The lower end of a robot's lower arm has a round opening that gives access to the shoulder joint's screws and grease plugs. Please design its lid.

The opening is 242 mm across, in a flat machined face of ductile iron. Measured about the opening's axis, the face stays flat out to 300 mm diameter, and the metal behind the rim can be drilled and tapped. The space behind is dry, since the grease is held further in.

The lid keeps out weld dust and splashes and takes the odd knock; it carries no load. Fitters take it off for service and put it back in any position. It moves with the arm, so it must not rattle. 1,500 a year.

Nothing presses on this lid, so a flat disc is enough: 2 mm DC01 sheet, laser cut, tumbled and painted. A pressed dish would be stiffer, but needs a tool that one piece per robot hardly repays.

At 274 mm diameter it overlaps the rim by 16 mm all round and stays 13 mm inside the edge of the flat face. Six 5.5 mm holes for M5 screws lie on a 260 mm circle. That leaves about 4 mm of sheet outside each hole, and puts the thread's centre 9 mm from the opening. The screws are 130 mm apart, close enough to hold thin sheet down on a machined face.

The holes are evenly spaced and the disc is the same on both faces, so it fits in six positions and either way round.

CAD program (build123d, mm):

```python
"""Hub cover."""

import math
from types import SimpleNamespace as Sizes
from build123d import *

CUT = Mode.SUBTRACT


def shifted(plane, u, v, w=0):
    return Plane(plane.location * Pos(u, v, w))


def polar(radius, angle):
    return radius * math.cos(math.radians(angle)), radius * math.sin(math.radians(angle))


def circle_of(d, count, first=0):
    return [polar(d / 2, first + k * 360 / count) for k in range(count)]


THREADS = {3: (0.5, 2.5, 3.4, 5.5, 2.5, 6.5), 4: (0.7, 3.3, 4.5, 7, 3, 8), 5: (0.8, 4.2, 5.5, 8.5, 4, 10), 6: (1, 5, 6.6, 10, 5, 11),
           8: (1.25, 6.8, 9, 13, 6, 14), 10: (1.5, 8.5, 11, 16, 8, 17.5), 12: (1.75, 10.2, 13.5, 18, 10, 20), 16: (2, 14, 17.5, 24, 14, 26),
           20: (2.5, 17.5, 24, 30, 17, 40)}
OWN = Plane.XY
HUB = Sizes(r=162, near=146, face=162, far=246, edge=20, room=121, floor=190, relief=185, cover=274, screws=260)
COVER_SHEET = 2


def rod(plane, d, start, end, mode=Mode.ADD, spots=((0, 0),)):
    extrude([Face(Wire.make_circle(d / 2, shifted(plane, u, v, start))) for u, v in spots], end - start, dir=plane.z_dir, mode=mode)


end = HUB

with BuildPart() as cover:
    rod(OWN, end.cover, 0, COVER_SHEET)
    rod(OWN, THREADS[5][2], 0, COVER_SHEET, CUT, circle_of(end.screws, 6))

result = cover.part
```
